A patient's bare or stockinged heel rests against an upright sheet-metal lip at the back of a moving foot rest, and needs a soft lining there. The lip is 102 mm wide with its top edge 43 mm above the foot rest's underside; its flat face starts at 7 mm, above the fold, and its top corners have a 10 mm radius. A sole lining begins 4 mm in front of the lip. Ten a year are needed, glued in place and wiped after each patient.

The sole lining leaves 4 mm, so I take closed-cell foam sheet 3 mm thick, and 1 mm stays free between the two. Open-cell foam would soak up sweat and cleaner, and could not be wiped clean for the next patient.

The pad is as wide as the lip, 102 mm. It starts at 7 mm, just above the fold, so it lies flat and has no curve to peel from. At the top it does not stop at the metal: it runs to 46 mm, 3 mm past the lip's edge, so that the heel meets foam before the sheet's rim. That makes it 39 mm high.

All four corners have a 10 mm radius, like the lip's, which also leaves no sharp corner to lift when the pad is wiped. A flat outline in foam needs no tool; it is cut from sheet.

The part in OpenSCAD (millimetres):

```openscad
// Heel pad. Lines the tray's heel lip: y is the height over the tray's underside.

$fn = 96;

TRAY_T = 3;
TRAY_R = 4;
HEEL_W = 102;
HEEL_H = 43;
HEEL_R = 10;
SOLE_PAD_T = 3;
HEEL_PAD_OVER = 3;  // the heel pad stands so far over the lip's edge

// The rectangle between two x and two y.
module span(xs, ys, radius = 0) {
    offset(r = radius)
        translate([xs[0] + radius, ys[0] + radius])
            square([xs[1] - xs[0] - 2 * radius, ys[1] - ys[0] - 2 * radius]);
}

linear_extrude(SOLE_PAD_T)
    span([-HEEL_W / 2, HEEL_W / 2], [TRAY_T + TRAY_R, HEEL_H + HEEL_PAD_OVER], HEEL_R);
```
